The rotating shell of a drone's outrunner motor holds the magnets and carries the propeller. Heights are in mm below the face on which the propeller's hub sits.
- Magnet ring: 81.94 outside, 78.8 bore at its steel, from 11 to 22 below. It carries its own magnetic flux and is bonded in.
- Shaft: 8 mm, pressed in from the hub's side. A washer on the shaft, 11.2 across, bears on the shell from beneath, 9 below.
- Hub: four M3 screws on a 23 mm circle.
- A fan ring with a 31.3 mm bore sits on the shell, 7 below.
- Windings reach up to 10.5 below. The fixed base, 84 across, begins 24.5 below.
- Speed 4,150 rpm, torque 2.1 N·m, thrust 68 N in either direction.
- The windings need cooling air.
- Salt air; 400 a year.

Magnets and shaft must run true to each other, so I turn both bores in 6061-T6 and mill the openings afterwards. The magnet ring carries the flux, which leaves the shell free to be aluminium.

The outside is 84 mm, in line with the base, and leaves a 1 mm wall round the 82 mm magnet bore. A shoulder stops the ring at its height. The rim ends 0.7 mm short of the base.

The end wall is 2 mm thick and clears the windings by 1.5 mm. Six 20 mm windows let air through and leave 7.5 mm between neighbours. These spokes carry the torque and the magnets' pull, but not the thrust, which goes from the hub through the boss into the shaft.

That boss is 31 mm across, which fits the fan. It gives the shaft an 8.7 mm long seat, bored 7.97 mm for a press fit, and holds the four M3 threads. The finish is anodising, with the fits masked.

The part in FreeCAD (millimetres):

```python
"""Bell. z rises toward the propeller, and the face on which the hub sits is at z = 48: a height of 9 below it is z = 39."""

import math
import FreeCAD as App
import Part
from FreeCAD import Vector

MOTOR_D = 84
SHAFT_D = 8
BEARING_H = 6
BEARING_Z = (15, 31)
TUBE_TOP = BEARING_Z[1] + BEARING_H
BELL_START = 24.2
BELL_FLOOR = 39
BELL_TOP = 41
BOSS_D = 31
BOSS_TOP = 48
BELL_OUTSIDE = [(MOTOR_D / 2, BELL_START), (MOTOR_D / 2, BELL_TOP - 1.5), (MOTOR_D / 2 - 1.5, BELL_TOP), (BOSS_D / 2, BELL_TOP), (BOSS_D / 2, BOSS_TOP - 0.5), (BOSS_D / 2 - 0.5, BOSS_TOP)]
MAGNET_D, MAGNET_BORE = 82, 79
BELL_INSIDE = [(MAGNET_D / 2 + 0.25, BELL_START), (MAGNET_D / 2, BELL_START + 0.5), (MAGNET_D / 2, TUBE_TOP), (MAGNET_BORE / 2, TUBE_TOP), (MAGNET_BORE / 2, BELL_FLOOR), (SHAFT_D / 2 + 0.3, BELL_FLOOR), (SHAFT_D / 2 - 0.015, BELL_FLOOR + 0.3), (SHAFT_D / 2 - 0.015, BOSS_TOP)]
BELL_WINDOWS = 6
WINDOW_D = 20
WINDOW_R = 27.5
HUB_PCD = 23


def sind(a):
    return math.sin(math.radians(a))


def cosd(a):
    return math.cos(math.radians(a))


def circle_of(d, count, start=0):
    return [(d / 2 * cosd(start + 360 * k / count), d / 2 * sind(start + 360 * k / count)) for k in range(count)]


def turned(points):
    """Revolves (radius, length) points about the axis, closed along it."""
    closed = [(0, points[0][1])] + points + [(0, points[-1][1]), (0, points[0][1])]
    section = Part.Face(Part.makePolygon([Vector(r, 0, z) for r, z in closed]))
    return section.revolve(Vector(0, 0, 0), Vector(0, 0, 1), 360)


bell = turned(BELL_OUTSIDE).cut(turned(BELL_INSIDE))
for points, d in ((circle_of(2 * WINDOW_R, BELL_WINDOWS), WINDOW_D), (circle_of(HUB_PCD, 4, 45), 3)):
    for x, y in points:
        bell = bell.cut(Part.makeCylinder(d / 2, 10, Vector(x, y, BELL_FLOOR)))

result = bell
Part.show(result)
```
